Design the body plate of a small six-legged walking robot, 30 a year, used indoors. Datum: plate centre, x right, y rearward.

- Leg pivots: 3.175 mm bolts at (±25, ±82.5), standing still in the plate, each pulled with up to 27 N. Each leg bears on the underside by a 10 mm flange.
- Two servos go in from below, cases 20 wide, at y -68 to -28 and 20 to 60. A 1.2 mm thick lead leaves each front face through a boot 1 mm proud.
- Wooden pieces fixed underneath: servo blocks 20 x 7 at y -72, -24, 16 and 64, each with a half-round notch 3 mm deep at x 0 in its face toward the case, to let the lead past; posts 15 x 4 at (±20, -4.1) and (±20, 20.1), pushed sideways with up to 60 N at 9.5 mm below the underside; board blocks 7 x 20 at (±17.5, 61).
- Two 2.5 mm straps round a battery pass through at x ±5.25, y -18.25 and -9.25.

The robot weighs 3.8 N loaded. Moving bolt heads beside the plate come within 35 of the centreline.

Large openings, blocks glued on and pivots near the edge call for plywood, which won't split along one grain. I take 4 mm, 177 x 60. The long edges lie 5 mm outside the pivots, so each 10 mm flange is carried to its rim.

The windows are 43 x 21: 0.5 mm round the case, but 2.5 mm at the front, where the lead comes up. The blocks there reach 2 mm into this gap, and their notches keep it open for boot and lead, 2.2 mm together.

Every wooden piece sits in a housing 0.1 mm oversize. The blocks' are 1 mm deep. The posts' are 2 mm, because they are pushed sideways. All are in the underside, so one routing set-up does the whole plate. A round cutter leaves round corners, so 2 mm reliefs let square-sawn wood seat.

Bending is small. Lengthwise, the weight puts at most 3.8 x 165/4 = 157 N mm on 39 mm of width beside a window. Counting only the 2 mm left over the post housings, that is 157/(39 x 2²/6) = 6 N/mm². Crosswise, the 60 N on a post acts 11.5 mm below the plate's mid-thickness, which makes 690 N mm. Of the 45 mm between the windows, two strap holes and the servo blocks' housings leave 26 mm at full thickness. Over these that is 690/(26 x 4²/6) = 10 N/mm² on average, and more close to the rear posts.

Pivot and strap holes are all 3.2 mm, for one drill size.

The model, in CadQuery:

```python
"""Deck. Underside on z = 0."""

import cadquery as cq

STRIP_T = 3
PIVOT_HOLE = 3.2
PLAY = 0.1  # end play at each end of the middle legs, between their posts, and the housings' oversize
GROOVE_DEEP = 1
FLANGE_T = 0.5
HIP_X, HIP_Y = 25, 82.5
DECK_L, DECK_W, DECK_T = 177, 60, 4
WINDOW_GAP, WINDOW_R = 0.5, 2
LEAD_GAP = 2.5  # in front of each servo, whose lead comes up through it
HOUSING_DEEP = 2  # for the hip posts
RELIEF_D = 2  # in the housings' corners
SWING_Y, LIFT_Y = -57, 31  # the two output shafts
SERVO_L, SERVO_W = 40, 20
SERVO_NOSE = 11  # shaft to the nearer end
SERVO_MID = SERVO_L / 2 - SERVO_NOSE
LUG_PITCH = 48
BLOCK_L = 20
BLOCK_W = 7
BLOCK_YS = [y + SERVO_MID + i * LUG_PITCH / 2 for y in (SWING_Y, LIFT_Y) for i in (-1, 1)]
WINDOW_L, WINDOW_W = LEAD_GAP + SERVO_L + WINDOW_GAP, SERVO_W + 2 * WINDOW_GAP
WINDOW_YS = [y - SERVO_NOSE - LEAD_GAP + WINDOW_L / 2 for y in (SWING_Y, LIFT_Y)]
LEVER_R = 10
BALL_STAND = 3.5
ROD_Y = LIFT_Y - LEVER_R
MIDDLE_X = 20
CRANK_REAR = ROD_Y - BALL_STAND
POST_L = 15
POST_T = 4
POST_FACES = (-STRIP_T / 2 - PLAY - FLANGE_T, CRANK_REAR + PLAY + FLANGE_T)
POST_YS = (POST_FACES[0] - POST_T / 2, POST_FACES[1] + POST_T / 2)
PACK_PITCH = 10.5
PACK_WAIST = 8
PACK_Y = -13.75  # between the swing servo and the middle hips
BOARD_BLOCK_X = 17.5
BOARD_BLOCK_Y = 61
STRAP_T = 1
PACK_TIE_HOLES = [(i * PACK_PITCH / 2, PACK_Y + j * (PACK_WAIST + STRAP_T) / 2) for i in (-1, 1) for j in (-1, 1)]  # in the deck
HOUSINGS = {
    "hip post": (POST_L + PLAY, POST_T + PLAY, HOUSING_DEEP, [(s * MIDDLE_X, y) for s in (-1, 1) for y in POST_YS]),
    "servo block": (BLOCK_L + PLAY, BLOCK_W + PLAY, GROOVE_DEEP, [(0, y) for y in BLOCK_YS]),
    "board block": (BLOCK_W + PLAY, BLOCK_L + PLAY, GROOVE_DEEP, [(s * BOARD_BLOCK_X, BOARD_BLOCK_Y) for s in (-1, 1)])}

windows = (
    cq.Workplane("XY")
    .pushPoints([(0, y) for y in WINDOW_YS])
    .rect(WINDOW_W, WINDOW_L)
    .extrude(DECK_T)
    .edges("|Z")
    .fillet(WINDOW_R)
)
deck = (
    cq.Workplane("XY")
    .rect(DECK_W, DECK_L)
    .rarray(2 * HIP_X, 2 * HIP_Y, 2, 2)
    .circle(PIVOT_HOLE / 2)
    .pushPoints(PACK_TIE_HOLES)
    .circle(PIVOT_HOLE / 2)
    .extrude(DECK_T)
    .cut(windows)
)
for across, along, deep, places in HOUSINGS.values():
    corners = [
        (x + i * (across - RELIEF_D / 2) / 2, y + j * (along - RELIEF_D / 2) / 2)
        for x, y in places for i in (-1, 1) for j in (-1, 1)]
    pockets = cq.Workplane("XY").pushPoints(places).rect(across, along).extrude(deep)
    reliefs = cq.Workplane("XY").pushPoints(corners).circle(RELIEF_D / 2).extrude(deep)
    deck = deck.cut(pockets).cut(reliefs)

result = deck
```
